Base plate of a 50 kg indoor robot; everything stands on it. Origin midway between the drive wheels; top face 24 mm above the floor.
- Drive wheels: 106 dia x 32, centred 224 to each side, axle 53 high, 5 mm droop; removed sideways.
- Swivel casters: on radius 225, 58° fore and aft of the axle line, sweeping 46 mm radius. Bracket feet: M4 at ±73 tangentially, ±18 radially.
- Wheel pivots: M4 at ±151.5 and ±177.5, 78 ahead.
- Pillars: M8 at ±106, ±80. Battery posts: M4 at ±70, ±60.
- Track sensors: 118 x 20, 130 ahead and behind, sensing downward; M4 at ±68.
- 125 kHz card reader: 172 ahead, reading downward; M4 at ±35.
- Skirt: twelve grommets for 10 mm holes on radius 260, at ±10° from front and rear, ±18° and ±35° from each side. Room inside: 570 dia.
- Once built up, nobody reaches its underside.
- Wet floors. 200 a year.

Everything mounts on one level, so a flat disc does the job: 4 mm S235, laser-cut and powder-coated, 540 mm across. Since nuts underneath couldn't be held, the thirty M4 holes are tapped in the plate. At 0.7 mm pitch, 4 mm gives more than five turns.

Each caster gets a 100 mm notch, open at the rim, which leaves 4 mm round its sweep. The wheel notches start 204 mm out, 4 mm inside the wheel's inner face, and are 104 mm long. They too are open at the rim, so a wheel comes off sideways.

The track sensors look through windows 2 mm larger than themselves in length and 4 mm in width. The card reader's window, 52 mm wide, runs into the front one. A steel ring close round the reader's coil would act as a shorted turn and weaken its field. Joining the windows doesn't open that ring: 40 mm of plate would still close it at the front, and its sides lie 26 mm from the reader's middle. So a slot 3 mm wide runs on the centre line, from the reader's window 40 mm forward through the rim. It parts the plate's front into two tongues, each 27 mm wide at its neck, with one foot of a front caster's bracket 70 mm further out. Even if that foot alone bore a quarter of the 50 kg, 123 N, the neck would see 123 x 70 / (27 x 4² / 6) = 120 N/mm², about half the steel's yield strength.

CAD program (CadQuery, mm):

```python
"""Chassis. The front is -y and the left +x; z = 0 is the underside, 20 over the floor."""

import math
import cadquery as cq

PLATE_T = 4
CHASSIS_D = 540
PILLAR_X = 106
PILLAR_Y = 80
SHELF_POST = (70, 60)
WHEEL_W = 32
TRACK = 448
WHEEL_NOTCH = 104
MOTOR_X = 124
CRADLE_X = 205
PIVOT_Y = 78
SUPPORT_PITCH = 26
CASTER_R, CASTER_ANGLE = 225, 58  # four casters near the rim carry the body rigidly, well to the sides of the magnetic strip
CASTER_ROOM = 100
CASTER_FOOT_X, CASTER_FOOT_Y = 73, 18
TRACKER_Y, TRACKER_PITCH, TRACKER = 130, 136, (118, 20, 17)
READER_AT = (0, -172)
READER_PITCH = 70
READER_WINDOW = (52, 100)  # runs forward from the track sensor's window
READER_SLOT = 3  # opens the window to the rim, so that no close ring of steel shorts the reader's coil
SKIRT_BRACKETS = (-35, -18, 18, 35, 145, 162, 198, 215)
DOOR_BRACKETS = (260, 280, 80, 100)
CATCH_R = 260
SMALL_GROMMET_HOLE = 10
CLEAR = {3: 3.4, 4: 4.5, 5: 5.5, 6: 6.6, 8: 9}
SPRING_X = (MOTOR_X + CRADLE_X) / 2
SIDES = (1, -1)  # left, right


def corners(w, h, centre=(0, 0)):
    return [(centre[0] + i * w / 2, centre[1] + j * h / 2) for i in SIDES for j in SIDES]


def polar(r, angle):
    return r * math.cos(math.radians(angle)), r * math.sin(math.radians(angle))


PILLARS = corners(2 * PILLAR_X, 2 * PILLAR_Y)
SUPPORT_SCREWS = [(s * SPRING_X + i * SUPPORT_PITCH / 2, -PIVOT_Y) for s in SIDES for i in SIDES]
CASTER_ANGLES = (-CASTER_ANGLE, CASTER_ANGLE - 180, 180 - CASTER_ANGLE, CASTER_ANGLE)  # front left, front right, rear right, rear left
CASTER_SPOTS = [polar(CASTER_R, a) for a in CASTER_ANGLES]
CASTERS = [cq.Location((x, y, 0), (0, 0, 1), a + 90) for (x, y), a in zip(CASTER_SPOTS, CASTER_ANGLES)]
CASTER_FEET = [(c * cq.Location((x, y, 0))).toTuple()[0][:2] for c in CASTERS for x, y in corners(2 * CASTER_FOOT_X, 2 * CASTER_FOOT_Y)]
TRACKER_SCREWS = corners(TRACKER_PITCH, 2 * TRACKER_Y)
READER_SCREWS = [(READER_AT[0] + i * READER_PITCH / 2, READER_AT[1]) for i in SIDES]
CATCHES = [polar(CATCH_R, a) for a in SKIRT_BRACKETS + DOOR_BRACKETS]
SHELF_POSTS = corners(2 * SHELF_POST[0], 2 * SHELF_POST[1])


def windows(spots, w, h, r):
    """Blocks with rounded corners, to be cut from the plate."""
    return cq.Workplane("XY").pushPoints(spots).rect(w, h).extrude(PLATE_T).edges("|Z").fillet(r)


plate = cq.Workplane("XY").circle(CHASSIS_D / 2).extrude(PLATE_T)
for c in CASTERS:
    plate = plate.cut(
        cq.Workplane(cq.Plane(c)).center(0, -CASTER_ROOM / 2).slot2D(2 * CASTER_ROOM, CASTER_ROOM, 90).extrude(PLATE_T)
    )

result = (
    plate
    .cut(windows([(s * CHASSIS_D / 2, 0) for s in SIDES], CHASSIS_D - TRACK + WHEEL_W + 8, WHEEL_NOTCH, 4))
    .edges("|Z")
    .filter(lambda e: math.hypot(e.Center().x, e.Center().y) > CHASSIS_D / 2 - 1)
    .fillet(4)
    .cut(windows([(0, s * TRACKER_Y) for s in SIDES], TRACKER[0] + 2, TRACKER[1] + 4, 2))
    .cut(windows([(READER_AT[0], -TRACKER_Y - READER_WINDOW[1] / 2)], *READER_WINDOW, 4))
    .pushPoints([(READER_AT[0], -TRACKER_Y - CHASSIS_D / 4)])
    .rect(READER_SLOT, CHASSIS_D / 2)  # runs out past the rim
    .cutBlind(PLATE_T)
    .pushPoints(PILLARS)
    .circle(CLEAR[8] / 2)
    .cutBlind(PLATE_T)
    .pushPoints(CATCHES)
    .circle(SMALL_GROMMET_HOLE / 2)
    .cutBlind(PLATE_T)
    .pushPoints(SUPPORT_SCREWS + CASTER_FEET + SHELF_POSTS + TRACKER_SCREWS + READER_SCREWS)
    .circle(4 / 2)
    .cutBlind(PLATE_T)
)
```
